Opposite its servo, each finger of a robot hand turns on a plain pivot. The finger's printed nylon lug is 4 mm thick with a 6.4 mm hole. An M3 button-head screw runs through it into a threaded insert in the hand's frame, whose face lies 0.5 mm from the lug. The part wanted here lets the screw be drawn tight while the finger swings freely through 90 degrees.

The servo's horn already fixes the finger's axis and height, so the pivot must not force it sideways or along. At stall the fingertip pushes with 10 N, and the pivot may see all of it. The hand works indoors, with no one to oil it. We use 40 a year.

The screw has to clamp something other than the lug. A sleeve 4.6 mm long reaches from the frame to just past the lug: 0.5 mm of gap, 4 mm of lug and 0.1 mm to spare. Tightened, it stands still and the finger turns on it.

Its 6 mm outside leaves 0.2 mm all round in the 6.4 mm hole, so the servo's horn goes on deciding the axis. Brass runs dry against nylon, and 10 N on 6 by 4 mm is only 0.4 MPa. I turn it from C360 bar, which cuts freely, with a 3.1 mm bore for the M3 screw and 0.3 mm chamfers outside so that it slips into the lug.

CAD program (build123d, mm):

```python
"""Paddle bush."""

from functools import cache
from build123d import *

Z = Vector(0, 0, 1)
CUT = Mode.SUBTRACT
SLIP = {3: 3.1, 4: 4.1, 5: 5.1}  # bores of spacers
BUSH_D = 6
BUSH_L = 4.6


def at(point, z=Z, x=None):
    return Location(Plane(origin=Vector(point), z_dir=z, x_dir=x))


def boss(points, way, d, length, mode=Mode.ADD):
    with Locations(*[at(p, way) for p in points]):
        Cylinder(d / 2, length, align=(Align.CENTER, Align.CENTER, Align.MIN), mode=mode)


def bore(points, way, d, length):
    boss(points, way, d, length, CUT)


def sleeve(outer, inner, length):
    with BuildPart() as part:
        boss([(0, 0, 0)], Z, outer, length)
        chamfer(part.edges().filter_by(GeomType.CIRCLE), 0.3)
        bore([(0, 0, 0)], Z, inner, length)
    return part.part


@cache
def make_paddle_bush():
    return sleeve(BUSH_D, SLIP[3], BUSH_L)


result = make_paddle_bush()
```
